Design the piece that carries a servo motor's rear bearing, between housing and rear cover. It is 61 mm long, and its neighbours are 112 mm square with 20 mm corners. Stations run back from its front face. Angles run anticlockwise from the right, seen from the rear.

- Housing: a 108 mm bore, 5 mm deep, with a 1.5 mm O-ring. Cover: a 107.97 mm spigot, 4.8 mm long, with its own 1.5 mm O-ring.
- Bearing: 40 by 12 mm, from 16 to 28 mm, free to slide, with a 1.9 mm wave washer behind it. It bears 150 N.
- Winding: its heads reach 22 mm in, between 31 and 49 mm from the axis.
- M4 tie rods enter 8.5 mm and M4 cover screws 7.5 mm, on a 128 mm circle at 45°.
- Sensor carrier at 33 mm: 60 mm bore, three M4 screws at 40.5 mm radius, at 60, 180 and 300°.
- Terminal box on top: M4 at 24 and 51 mm, 17.5 mm either side. Leads rise into it from both sides of the bearing.
- An M10 x 1 plug in the left side, seen from the rear, at 14 mm, 9 mm below the axis.

Yearly need: 6,000.

Two rooms, corner hollows and openings in the top make this a die casting in A380; cutting them from block 6,000 times a year would cost far more. Four slides form the outside, so its sides stay straight without draft. The upper slide also forms two windows, 8 and 11 mm long and 26 mm wide, one for each room.

A 4 mm wall at 29 mm parts the winding from the sensors and carries the bearing's boss. The seat is turned to 40.02 mm, so the outer ring can slide, and it ends at 29.9 mm to hold the wave washer.

Behind the wall a turned rim of 59.97 mm, 2.5 mm high, centres the carrier. The front spigot has a groove 1.2 mm deep, which squeezes the O-ring by 20%. In the corners the hollows leave a 2.3 mm skin and bosses for the M4 threads, outside of both seals. A thicker pad inside backs the plug's thread.

The part in CadQuery (millimetres):

```python
"""Rear shield. Its front face lies at z = 0, Z points to the rear and Y up.

REAR_AT, COVER_AT, REAR_BEARING_AT, PLUG_AT and BOX_AT count from the motor's flange, 241 mm ahead of that face.
"""

import math
import cadquery as cq

BODY, BODY_R = 112, 20
HALF = BODY / 2
REAR_AT = 241
COVER_AT = 302
REAR_L = COVER_AT - REAR_AT
CORNERS = (45, 135, 225, 315)
TIE_R = 64
LEAD_IN, CAST_STOCK, CAST_R, DRAFT = 0.5, 0.5, 0.6, 1.5
PITCH = {3: 0.5, 4: 0.7, 5: 0.8, 6: 1}
REGISTER_D = 108
REGISTER_BORE = 103
SLIP = 0.03  # play of a register, taken off the spigot
GROOVE_W = 2
GROOVE_DEEP = 1.2
GROOVE_LAND = 1.4
REGISTER_L = 4.8
RECESS_R = 44
HOUSING_BORE = 103
REAR_BEARING, REAR_BEARING_AT = (17, 40, 12, 24.4), 257  # 6203-2Z
WAVE = (39.6, 33.2, 0.5, 1.9)  # outside, inside, thickness, working height; 3.55 free
FEEDBACK_ROOM_R, WALL_AT, WALL_T, CAST_SKIN, CORNER_BOSS_R, CORE_DRAFT = 53.6, 29, 4, 2.3, 4, 1
SPIGOT_HOLLOW, SEAT_HOLLOW = (54.7, 20.8), (56, 24)  # the corners' hollows: inner radius, and where they begin
REAR_NEST_R, REAR_NEST_AT, SHAFT_WAY_D = 23.5, 15, 30
PILOT_WALL, PILOT_H = 2.3, 2.5
WINDOW_W, WINDOWS = 26, ((19, 27), (35, 46))  # the leads' ways into the box
PLUG_AT = 255
PLUG_DROP = 9
PLUG_HEAD = (13, 1.5)
PLUG_THREAD = (10, 1, 5.5)
PLUG_SINK_D = 14
PLUG_RING = (13.5, 10.2, 1)
PLUG_PAD = (49, 17, 6)
TACHO_D = 60
CARRIER_FLANGE = (45.5, 3)
CARRIER_SCREW_R = 40.5
CARRIER_SCREWS = (60, 180, 300)
BOX_AT = 283.5
BOX_SCREWS = [(x, y) for x in (-18.5, 8.5) for y in (-17.5, 17.5)]


def tan(degrees):
    return math.tan(math.radians(degrees))


def polar(radius, degrees):
    return radius * math.cos(math.radians(degrees)), radius * math.sin(math.radians(degrees))


def round_about(radius, angles, z=0):
    return [(*polar(radius, a), z) for a in angles]


def turned(points):
    """A closed outline of (radius, z) points, revolved about Z; a third number rounds that corner."""
    corners = [p[:2] for p in points]
    sketch = cq.Sketch().polygon([*corners, corners[0]])
    for x, y, radius in [p for p in points if len(p) == 3]:
        sketch = sketch.reset().vertices(cq.selectors.NearestToPointSelector((x, y, 0))).fillet(radius)
    return cq.Workplane("XZ").placeSketch(sketch.reset()).revolve(360, (0, 0, 0), (0, 1, 0))


def rounded(width, height, radius):
    """A rectangle with rounded corners."""
    return cq.Sketch().rect(width, height).vertices().fillet(radius).reset()


def at_points(shape, points):
    """Copies of a shape, one at each point."""
    return cq.Workplane("XY").pushPoints(points).eachpoint(lambda loc: shape.moved(loc), True)


def tapped(d, thread, depth, pitch=None):
    """The room of a blind tapped hole, from z = 0 downward, ending in the drill's point."""
    core = (d - (pitch or PITCH[d])) / 2
    return turned([(0, 1), (d / 2, 1), (d / 2, -thread), (core, -thread), (core, -depth), (0, -depth - core / tan(59))])


def countersink(d):
    """The lead-in of a hole, from z = 0 downward."""
    return turned([(0, 0), (d / 2, 0), (0, -d / 2)])


def register(face, way):
    """The outside of a spigot with its O-ring groove, from the joint face to its tip."""
    r, root, near, far = (REGISTER_D - SLIP) / 2, REGISTER_D / 2 - GROOVE_DEEP, face + way * GROOVE_LAND, face + way * (GROOVE_LAND + GROOVE_W)
    tip = face + way * REGISTER_L
    return [(r, face), (r, near), (root, near), (root, far), (r, far), (r, tip - way * LEAD_IN), (r - LEAD_IN, tip)]


def corner_room(z, skin, inner, boss, start, tip, root):
    """The hollow in one corner of the body, between the skin, the round wall and the boss of the tie rod."""
    room = (
        rounded(BODY - 2 * skin, BODY - 2 * skin, BODY_R - skin)
        .push([(start + HALF, start + HALF)])
        .rect(BODY, BODY, mode="i")
        .reset()
        .circle(inner, mode="s")
        .push([polar(TIE_R + boss, 45)])
        .slot(2 * boss, 2 * boss, 45, mode="s")
        .reset()
        .vertices()
        .filter(lambda v: min(v.X, v.Y) < start + 0.01)
        .fillet(tip)
        .reset()
        .vertices()
        .filter(lambda v: abs(abs(v.X - v.Y) / math.sqrt(2) - boss) < 0.01 and math.hypot(v.X, v.Y) > TIE_R + 1)
        .fillet(root)
        .reset()
    )
    return room.moved(cq.Location((0, 0, z)))


def corner_core(z0, z1, hollow, boss):
    """That hollow as the die forms it, narrowing from z0 to z1."""
    (inner, start), less = hollow, abs(z1 - z0) * tan(CORE_DRAFT)
    return cq.Workplane("XY").placeSketch(
        corner_room(z0, CAST_SKIN, inner, boss, start, 1.3, 1.5),
        corner_room(z1, CAST_SKIN + less, inner + less, boss + less, start + less, 1.3 - less, 1.5 - less),
    ).loft(ruled=True)


def cast_spigot(face, way):
    """A register with its stock for turning."""
    tail = REGISTER_D / 2 + 0.4
    return turned([(0, face), (tail + 0.2, face), (tail, face + way * REGISTER_L), (0, face + way * REGISTER_L)])


def register_seat(face, way):
    """The bore for a spigot, with the lead-in for its O-ring."""
    r, floor = REGISTER_D / 2, face + way * SEAT_L
    return [(r + 0.4, face), (r, face + way), (r, floor), (HOUSING_BORE / 2 - 1, floor)]


SEAT_L = REGISTER_L + 0.2
WALL_BACK = WALL_AT + WALL_T
REAR_SEAT_END = REAR_BEARING_AT + REAR_BEARING[2] + WAVE[3] - REAR_AT
REAR_PARTING = REAR_SEAT_END - 0.4
REAR_SEAT_R = REAR_BEARING[1] / 2 + 0.01  # the outer ring slides
REAR_SEAT = [(REAR_SEAT_R + LEAD_IN, REAR_NEST_AT), (REAR_SEAT_R, REAR_NEST_AT + LEAD_IN), (REAR_SEAT_R, REAR_SEAT_END), (SHAFT_WAY_D / 2 - 1, REAR_SEAT_END)]
COVER_SEAT = register_seat(REAR_L, -1)
PILOT_R = (TACHO_D - SLIP) / 2
PILOT = [(PILOT_R - PILOT_WALL - 1, WALL_BACK + PILOT_H), (PILOT_R - 0.3, WALL_BACK + PILOT_H), (PILOT_R, WALL_BACK + PILOT_H - 0.3), (PILOT_R, WALL_BACK), (CARRIER_FLANGE[0] + 1, WALL_BACK)]
TIE_TAP, COVER_TAP = (9.7, 11.5), (8.7, 10.5)  # thread, drilled depth
TIE_SINK_D, BOX_TAP_DEPTH, CARRIER_BOSS_H = 4.8, 10, 3.5


def rear_rooms():
    """The winding's room in front of the bearing wall, and the feedback's room behind it."""
    mouth, back, floor = -REGISTER_L - CAST_STOCK, REAR_L + CAST_STOCK, WALL_BACK + 0.4
    nest, seat, step = REAR_NEST_AT, REAR_SEAT_R - 0.35, REAR_PARTING
    bosses = at_points(cq.Solid.makeCone(4.2, 4.7, CARRIER_BOSS_H + 1), round_about(CARRIER_SCREW_R, CARRIER_SCREWS, WALL_AT - CARRIER_BOSS_H))
    pad = (
        cq.Workplane("XY", origin=(-PLUG_PAD[0] - 5, -PLUG_DROP, PLUG_PAD[2]))
        .placeSketch(rounded(10, PLUG_PAD[1], 2))
        .extrude(WALL_AT + 1 - PLUG_PAD[2], taper=-CORE_DRAFT)
    )
    front = turned([(0, mouth), (REGISTER_BORE / 2, mouth), (REGISTER_BORE / 2 - (WALL_AT - mouth) * tan(CORE_DRAFT), WALL_AT, 1), (REAR_NEST_R + 0.6, WALL_AT, 1.5),
                    (REAR_NEST_R, nest), (seat, nest), (seat - 0.4, step, CAST_R), (0, step)]).cut(bosses).cut(pad)
    top = WALL_BACK + PILOT_H + 0.4
    rear = turned([(0, step), (SHAFT_WAY_D / 2, step), (SHAFT_WAY_D / 2 + 0.3, floor), (PILOT_R - PILOT_WALL - 0.2, floor, CAST_R), (PILOT_R - PILOT_WALL, top), (PILOT_R + 0.3, top),
                   (PILOT_R + 0.5, floor, CAST_R), (FEEDBACK_ROOM_R - (back - floor) * tan(DRAFT), floor, 1), (FEEDBACK_ROOM_R, back), (0, back)])
    return front, rear


def rear_windows():
    """The ways from both rooms up into the terminal box."""
    sketch = cq.Sketch()
    for start, end in WINDOWS:
        sketch = sketch.push([(0, (start + end) / 2)]).rect(WINDOW_W, end - start).reset()
    sketch = sketch.vertices().fillet(3).reset()
    return cq.Workplane("XZ", origin=(0, HALF, 0)).placeSketch(sketch).extrude(10.5, taper=3)


def rear_shield_casting():
    face, back = -CAST_STOCK, REAR_L + CAST_STOCK
    casting = (
        cq.Workplane("XY", origin=(0, 0, face))
        .box(BODY, BODY, back - face, centered=(True, True, False))
        .edges("|Z")
        .fillet(BODY_R)
        .union(cast_spigot(face, -1))
    )
    for room in rear_rooms():
        casting = casting.cut(room)
    # the cores of both halves meet
    spigot_core = corner_core(face, REAR_PARTING, SPIGOT_HOLLOW, CORNER_BOSS_R)
    seat_core = corner_core(back, REAR_PARTING, SEAT_HOLLOW, CORNER_BOSS_R)
    for turn in (0, 90, 180, 270):
        casting = casting.cut(spigot_core.rotate((0, 0, 0), (0, 0, 1), turn))
        casting = casting.cut(seat_core.rotate((0, 0, 0), (0, 0, 1), turn))
    return casting.cut(rear_windows())


BOX_TAPS = [(y, BOX_AT + x - REAR_AT) for x, y in BOX_SCREWS]
PLUG_PLACE = (-HALF, -PLUG_DROP, PLUG_AT - REAR_AT)
PLUG_SINK = PLUG_HEAD[1] + PLUG_RING[2]

shield = (
    rear_shield_casting()
    .cut(turned([(BODY, 0), *register(0, -1), (RECESS_R, -REGISTER_L), (RECESS_R, -10), (BODY, -10)]))
    .cut(turned(REAR_SEAT + [(REAR_SEAT[-1][0], REAR_NEST_AT)]))
    .cut(turned([(BODY, REAR_L), *COVER_SEAT, (COVER_SEAT[-1][0], REAR_L + 2), (BODY, REAR_L + 2)]))
    .cut(turned(PILOT + [(PILOT[-1][0], WALL_BACK + 5), (PILOT[0][0], WALL_BACK + 5)]))
)

tie_tap = tapped(4, *TIE_TAP).rotate((0, 0, 0), (1, 0, 0), 180)
tie_sink = countersink(TIE_SINK_D).rotate((0, 0, 0), (1, 0, 0), 180)
shield = (
    shield.cut(at_points(tie_tap.val(), round_about(TIE_R, CORNERS)))
    .cut(at_points(tie_sink.val(), round_about(TIE_R, CORNERS)))
    .cut(at_points(tapped(4, *COVER_TAP).val(), round_about(TIE_R, CORNERS, REAR_L)))
    .cut(cq.Workplane("XY").pushPoints(round_about(CARRIER_SCREW_R, CARRIER_SCREWS, WALL_BACK)).circle(2).extrude(-10))
    .cut(cq.Workplane("XZ", origin=(0, HALF, 0)).pushPoints(BOX_TAPS).circle(2).extrude(BOX_TAP_DEPTH))
    .cut(cq.Workplane("YZ", origin=PLUG_PLACE).circle(PLUG_SINK_D / 2).extrude(PLUG_SINK))
    .cut(cq.Workplane("YZ", origin=PLUG_PLACE).circle(PLUG_THREAD[0] / 2).extrude(12))
)

result = shield
```
